A turntable's bearing has to stand above its mounting plate. Design what goes between; 200 a year.

From the plate's upper face: a gearbox beside the bearing is 56 mm high, and a flat guard will lie level with the bearing's upper face, just over the gearbox. The drive shaft is short, so don't go more than 2 mm higher than needed.

The bearing is a crossed roller type, 165 mm outside, 80 mm bore, 22 mm high. Its outer ring stands still and has ten holes for M5 screws on a 148 mm circle. The mounting plate has matching M5 threads. The inner ring turns, and at its lower face it is 120.4 mm across. It must not touch anything.

Someone may lean on the table's rim: 300 N, 390 mm from the axis. The bearing has to be centred.

Height comes first: 35 mm of riser and 22 mm of bearing make 57 mm, which clears the gearbox by 1 mm.

The shape is a plain ring, so it is turned from 6061. Its two faces can be cut parallel, and that decides how true the table runs.

The bore is 130 mm. It supports the outer ring and stays 4.8 mm clear of the turning inner one. Outside it measures 172 mm, with a rim 3.5 mm thick that stands 4 mm up round the bearing. The rim centres it on the riser at 165 mm, which the screws in their clearance holes can't do. On the plate, those screws alone would let riser and bearing sit (5.5 - 5) / 2 = 0.25 mm off centre. So the riser's lower face has two holes reamed to 5.1 mm, 8 mm deep, opposite each other on the 148 mm circle and midway between screws, for dowels 5 x 14 mm. They leave (5.1 - 5) / 2 = 0.05 mm, and with that play both dowels go in even if the holes' spacing differs a little between the two pieces. The plate's designer is asked for two matching holes, reamed to 4.98 mm and 7 mm deep, into which the dowels are pressed.

Ten plain 5.5 mm holes let one set of long M5 screws clamp bearing and riser to the plate together, so the riser needs no threads. Leaning on the rim gives 300 x 0.39 = 117 N m, or 4 x 117 / (10 x 0.148) = 316 N in the most loaded screw.

CAD program (build123d, mm):

```python
"""Table riser."""

from build123d import *

Z = Vector(0, 0, 1)
PITCH = {2: 0.4, 3: 0.5, 4: 0.7, 5: 0.8, 6: 1, 8: 1.25, 10: 1.5, 12: 1.75, 16: 2}
TAP_DRILL = {3: 2.5, 4: 3.3, 5: 4.2, 6: 5, 8: 6.8, 10: 8.5, 12: 10.2, 16: 14}
CLEAR = {3: 3.4, 4: 4.5, 5: 5.5, 6: 6.6, 8: 9}
LEAD_IN = 0.5
RISER = 35
SLEW = (80, 165, 22)
SLEW_CIRCLES = (97, 148)
SLEW_SCREWS = 10
RISER_PIN = (5, 14)  # two dowels, pressed half their length into the plate
PINNED_PLAY = 0.1  # on the diameter, of a pair of dowels
HOLES = []  # the hole table of what has been built, for the drilling programs


def circle_of(diameter, count, z=0, start=0):
    return [Vector(diameter / 2, 0, z).rotate(Axis.Z, start + k * 360 / count) for k in range(count)]


def outline(plane, points):
    """A closed sketch through (u, v) corners; a third number chamfers that corner."""
    path = []
    for before, here, after in zip(points[-1:] + points[:-1], points, points[1:] + points[:1]):
        corner = Vector(here[:2])
        path += [corner + (Vector(other[:2]) - corner).normalized() * here[2] for other in (before, after)] if len(here) > 2 else [corner]
    if sum(a.cross(b).Z for a, b in zip(path, path[1:] + path[:1])) < 0:
        path.reverse()
    with BuildSketch(plane) as sketch:
        Polygon(*path, align=None)
    return sketch.sketch


def turned(*points, mode=Mode.ADD):
    """Revolves (diameter, z, chamfer) corners about z."""
    revolve(outline(Plane.XZ, [(p[0] / 2, *p[1:]) for p in points]), Axis.Z, mode=mode)


def holes(places, along, d, depth, tap=False, blind=False, ream=False, sink=0, bore=None, pitch=None):
    """Drills from each place along a direction ("in": toward the axis given with it). bore: a counterbore (diameter, depth). A blind hole ends in the drill's point."""
    tools = []
    drill = (d - pitch if pitch else TAP_DRILL[d]) if tap else d - 0.2 if ream else d
    reach = depth + (2 * (pitch or PITCH[d]) if tap else 1 if ream else 0) * blind
    mouth = [(bore[0], 0), bore, (d, bore[1])] if bore else [(sink, 0), (d, (sink - d) / 2)] if sink else [(d, 0)]
    tip = [(drill, depth), (drill, reach)] * (reach > depth) + [(0, reach + 0.3 * drill * blind)]
    tool = Solid.revolve(outline(Plane.XZ, [(u / 2, v) for u, v in [(0, 0), *mouth, (d, depth), *tip]]).face(), 360, Axis.Z)
    for at in map(Vector, places):
        way = (along[1] * at.dot(along[1]) - at).normalized() if isinstance(along, tuple) else along
        tools.append(Plane(at, z_dir=way).location * tool)
        HOLES.append(dict(at=at, along=way, d=d, depth=depth, drill=drill, reach=reach, tap=tap, blind=blind, ream=ream, sink=sink, bore=bore, pitch=pitch))
    add(tools, mode=Mode.SUBTRACT)


with BuildPart() as riser:
    turned((130, 0, LEAD_IN), (SLEW[1] + 7, 0, LEAD_IN), (SLEW[1] + 7, RISER + 4, LEAD_IN), (SLEW[1], RISER + 4, LEAD_IN), (SLEW[1], RISER), (130, RISER))
    holes(circle_of(SLEW_CIRCLES[1], SLEW_SCREWS, RISER), -Z, CLEAR[5], RISER)
    holes(circle_of(SLEW_CIRCLES[1], 2, 0, 180 / SLEW_SCREWS), Z, RISER_PIN[0] + PINNED_PLAY, RISER_PIN[1] / 2 + 1, ream=True, blind=True)  # centre the riser on the plate

result = riser.part
```
